The drone stands on four legs, each a 14 mm tube hanging from a 30 mm thin-walled side rail. Design the piece that joins leg to rail, 400 a year.

Datum is the rail's axis. A separate cap closes round the rail from the far side. It has clearance holes for M3 at ±19.5 mm across the rail and ±9 mm along it, and its flat stops 0.5 mm short of the axis. Its screws reach 7 mm past the axis on your side. The two halves must grip the tube and never touch each other.

The ground is 205 mm below. For a clumsy landing take 61 N sideways at the foot, a quarter of the loaded weight. The rail must not be drilled, and the leg's lean is set by turning the joint on it before tightening.

Sideways, 61 N at 205 mm asks 12.5 N m of the grip. Four M3 at 0.5 N m clamp with about 3.3 kN, good for 20 N m at a friction of 0.2, so the rail needs no hole and the leg can be set to any lean.

I mill clamp half and socket as one piece in 6061, with no joint between them. The half is 28 mm long. Its flat also stays 0.5 mm short of the axis, so a 1 mm gap remains and all the screw force goes into the tube. The ears are tapped through 6.5 mm, the full reach of the screws.

The socket is 18 mm outside and takes 30 mm of leg in a 14.15 mm bore, which leaves room for glue. At its root the landing load makes about 11 N m, or 32 MPa. A chamfered mouth guides the leg in.

The part in build123d (millimetres):

```python
"""Leg saddle, drawn upside down: z counts from the rail's axis down the leg."""

from build123d import *

SIDES = (-1, 1)
CORNERS = [(sx, sy) for sy in SIDES for sx in SIDES]
BOND = 0.15  # glue gap, on the diameter
LEAD_IN = 0.5
TUBE_D = 30
LEG_D = 14
SADDLE_L = 28
SADDLE_BACK = 18
SADDLE_EAR = 7
SPLIT = 0.5
EAR_X, CLAMP_SCREW_X, CLAMP_SCREW_EDGE = 25, 19.5, 5
LEG_SEAT = 20
LEG_SOCKET = 50
LEG_SOCKET_D = 18


def rod(d, z0, z1, mode=Mode.ADD):
    with Locations((0, 0, (z0 + z1) / 2)):
        Cylinder(d / 2, abs(z1 - z0), mode=mode)


def bore(d, z0, z1):
    rod(d, z0, z1, Mode.SUBTRACT)


def lead_in(d, z, way=1):
    """Chamfers the mouth of a bore at z that opens toward way."""
    with Locations(Location((0, 0, z - way * LEAD_IN / 2), (90 - 90 * way, 0, 0))):
        Cone(d / 2, d / 2 + LEAD_IN, LEAD_IN, mode=Mode.SUBTRACT)


def clamp_screws(length):
    return [(sx * CLAMP_SCREW_X, sy * (length / 2 - CLAMP_SCREW_EDGE)) for sx, sy in CORNERS]


def saddle(length, back):
    """The tapped half of a split clamp round a rail along y, with a flat back for its socket."""
    flank = TUBE_D / 2 + 2
    with BuildPart() as part:
        with BuildSketch(Plane.XZ) as profile:
            half = [(EAR_X, SPLIT), (EAR_X, SADDLE_EAR), (flank, SADDLE_EAR), (back / 2, SADDLE_BACK)]
            Polygon(*half, *((-x, z) for x, z in half[::-1]), align=None)
            fillet([v for v in profile.vertices() if abs(abs(v.X) - flank) < 0.01], 3.2)
            Circle(TUBE_D / 2, mode=Mode.SUBTRACT)
        extrude(amount=length / 2, both=True)
        with Locations(*clamp_screws(length)):
            bore(3, 0, SADDLE_BACK)
    return part.part


with BuildPart() as part:
    add(saddle(SADDLE_L, LEG_SOCKET_D + 2))
    rod(LEG_SOCKET_D, SADDLE_BACK, LEG_SOCKET)
    bore(LEG_D + BOND, LEG_SEAT, LEG_SOCKET)
    lead_in(LEG_D + BOND, LEG_SOCKET)

result = part.part
```
